Design the inner end of a folding drone arm. Datum: x outward from the joint's face, y toward the pivot, z up.

- The frame's fork ends at x = 0 in a ring 56 to 60 mm across.
- Pivot: upright at (0, 41), in two pressed bushes of 10 mm outside diameter with 2 mm flanges. The fork's ears leave z = −16.5 to 17.
- Latch: a 4 mm stud along x at y = −46 pulls 1,100 N toward the fork through a 2 mm acetal saddle pegged to your part. It swings out toward −y. Its cam bears on the saddle at y = −46.9, where the saddle's two 3 mm pegs sit at z = ±6.5.
- Arm tube: 40 mm outside, 38 mm inside, starting at x = 22, bonded, with an upright M4 bolt at x = 52.
- Folded by 130°, the arm must stop on a land of the fork at y = 35, x = −23 to −12.
- Three leads run through the middle.

Lift is 200 N at x = 370. Outdoors, in spray. 8,000 a year.

Tongue, stop, latch lug and tube socket meet in one place, so I cast them together in A380. At the joint, 200 N × 370 mm is 74 N m. The face therefore matches the fork's full 60 mm ring, and the body tapers from there to a socket 54 mm long. Even without the tube's help, the bending stress in the socket is only about 25 MPa.

The tongue is 29 mm high, which with both flanges fills the ears but for 0.5 mm. The latch lug is 10 mm thick and 21 mm high: 1,100 N at 17 mm from the body gives about 53 MPa. Its slot is open toward −y for the stud. An 8 mm fin beside the tongue meets the fork's land at 130°.

The socket is bored to 40.3 mm, which leaves 0.15 mm all round for adhesive. The mouth is rounded so that it doesn't cut the leads. Pivot, bolt and peg holes and the slot are machined too; the rest stays as cast with 2° of draft.

The model, in build123d:

```python
"""Arm head."""

from math import cos, radians, sin, tan
from build123d import *

SIDES = (1, -1)
DRAFT = 2
PIN_DRAFT = 3
FOLD = 130
KNUCKLE_R = 30
PIVOT_Y = 41
TONGUE_R = 9.5
TONGUE_HALF = 14.5
BUSH_D = 10
STOP_X, STOP_Y, FIN_HALF = (-23, -12), 35, 4  # the land on which the folded arm's fin comes down
HEAD_LENGTH, TUBE_SEAT, TUBE_BOLT_X, TUBE_BOLT_Z, FITTED_HOLE = 76, 22, 52, 24.2, 4.1  # the bolt's close hole keeps the tube from turning
TUBE_D = 40
BOND, LEAD_IN = 0.3, 0.6  # play of a glued tube; chamfer of a socket
SOCKET_BORE = TUBE_D + BOND
LATCH_Y = -46
LUG_X, LUG_END, LUG_HALF = (1.5, 11.5), -55, 10.5
CAM_THROW = 3.5
CAM_PAST = 15
SADDLE_TOP = -38
SADDLE_PEG = (3, 5, 6.5)
LATCH_SLOT = 5
TOP = (Align.CENTER, Align.CENTER, Align.MAX)
CUT = Mode.SUBTRACT


def polar(r, angle):
    return r * cos(radians(angle)), r * sin(radians(angle))


def outline(corners, plane=Plane.XY):
    """A face through corners (x, y) or (x, y, radius)."""
    with BuildSketch() as sketch:
        Polygon(*[c[:2] for c in corners], align=None)
        for c in corners:
            if len(c) > 2:
                fillet(sketch.vertices().sort_by_distance((*c[:2], 0))[0], c[2])
    return plane * sketch.sketch


def panel(x, y, length, width, radius=0, plane=Plane.XY):
    return outline([(x + i * length / 2, y + j * width / 2, radius)[:3 if radius else 2] for i, j in ((1, 1), (-1, 1), (-1, -1), (1, -1))], plane)


def half_section(points):
    """For a revolve: (radius, z) about Z, or (x, radius) about X."""
    return outline(points, Plane.XZ)


def facing(point, way):
    return Location(Plane(origin=point, z_dir=way))


def cored(d, z0, z1, draft=PIN_DRAFT):
    """Section of a core pin that is d across at z0 and grows toward z1."""
    return half_section([(0, z0), (d / 2, z0), (d / 2 + abs(z1 - z0) * tan(radians(draft)), z1), (0, z1)])


def pins(d, z0, z1, places, draft=PIN_DRAFT):
    """Drafted bosses or core pins at several places."""
    with BuildPart() as one:
        revolve(cored(d, z0, z1, draft), Axis.Z)
    return [Pos(*p) * one.part for p in places]


CAM_CENTRE = polar(CAM_THROW, 180 + CAM_PAST)
SEAT_Y = LATCH_Y + CAM_CENTRE[1]
HEAD_SKIN = [(0, KNUCKLE_R), (TUBE_SEAT - 6, KNUCKLE_R - 0.4), (TUBE_SEAT + 5, 23), (HEAD_LENGTH - 8, 22.2), (HEAD_LENGTH, 21.8)]


def head_core(machined):
    r = SOCKET_BORE / 2
    socket = [(TUBE_SEAT, r), (HEAD_LENGTH - 2.3, r)] if machined else [(TUBE_SEAT, r - 1.5), (HEAD_LENGTH - 3.6, r - 0.35)]
    mouth = [(0, KNUCKLE_R - 2), (1.6, KNUCKLE_R - 3.4, 2)]  # rounded for the leads
    return half_section([(0, 0), *mouth, (TUBE_SEAT - 7.5, KNUCKLE_R - 4), (TUBE_SEAT - 1.5, 22), (TUBE_SEAT - 1.4, 18.4), (TUBE_SEAT, 18.3), *socket, (HEAD_LENGTH, r + LEAD_IN), (HEAD_LENGTH, 0)])


def latch_lug():
    """The upper half."""
    with BuildPart() as part:
        extrude(outline([(LUG_X[0], -24), (LUG_X[0], -36), (LUG_X[0] + 3.5, LUG_END), (LUG_X[1], LUG_END), (LUG_X[1], -24)]), LUG_HALF, taper=DRAFT)
    return part.part


SADDLE_PEGS = [(LUG_X[1], SEAT_Y, s * SADDLE_PEG[2]) for s in SIDES]
machined = True

pivot = (0, PIVOT_Y)
fin = [tuple(Vector(x, y - PIVOT_Y).rotate(Axis.Z, -FOLD) + Vector(pivot))[:2] for x, y in ((STOP_X[0] + 1, STOP_Y + 4), (STOP_X[0] + 1, STOP_Y), (-2, STOP_Y))]
with BuildPart() as part:
    with BuildSketch() as tongue:
        with Locations(pivot):
            Circle(TONGUE_R)
        add(outline([(1, PIVOT_Y - 5), (1.5, 18), (20, 18), (7.5, PIVOT_Y + 2)]))
    extrude(tongue.sketch, TONGUE_HALF, taper=DRAFT)
    extrude(outline([*fin, (2, PIVOT_Y - 5), (8, 21), (TUBE_SEAT + 6, 21)]), FIN_HALF, taper=DRAFT)
    extrude(outline([(LUG_X[0] + 2, -21), (LUG_X[0] + 2, SADDLE_TOP + 1), (LUG_X[1], SADDLE_TOP + 1), (TUBE_SEAT + 8, -21)]), FIN_HALF, taper=DRAFT)
    add(latch_lug())
    add(pins(9.5, TUBE_BOLT_Z, 0, [(TUBE_BOLT_X, 0)]))
    add(pins(4, 1.5, TONGUE_HALF, [(7.5, 31.8)]) + pins(3.4, 1.5, TONGUE_HALF, [(6.5, -32.4)]), mode=CUT)  # cores in the roots of tongue and lug
    mirror(about=Plane.XY)
    revolve(half_section([(0, 0), *HEAD_SKIN, (HEAD_LENGTH, 0)]), Axis.X)
    revolve(head_core(machined), Axis.X, mode=CUT)
    if machined:
        extrude(panel(10, LATCH_Y + 2 - 10, 20, 20), LATCH_SLOT / 2, both=True, mode=CUT)
        with Locations(pivot):
            Hole(BUSH_D / 2)
        with Locations((TUBE_BOLT_X, 0)):
            Hole(FITTED_HOLE / 2)
        with Locations(*(facing(peg, (1, 0, 0)) for peg in SADDLE_PEGS)):
            Cylinder(SADDLE_PEG[0] / 2, LUG_X[1], align=TOP, mode=CUT)
    else:
        for s in SIDES:
            add(pins(BUSH_D - 2, 0, s * TONGUE_HALF, [pivot]), mode=CUT)

result = part.part
```
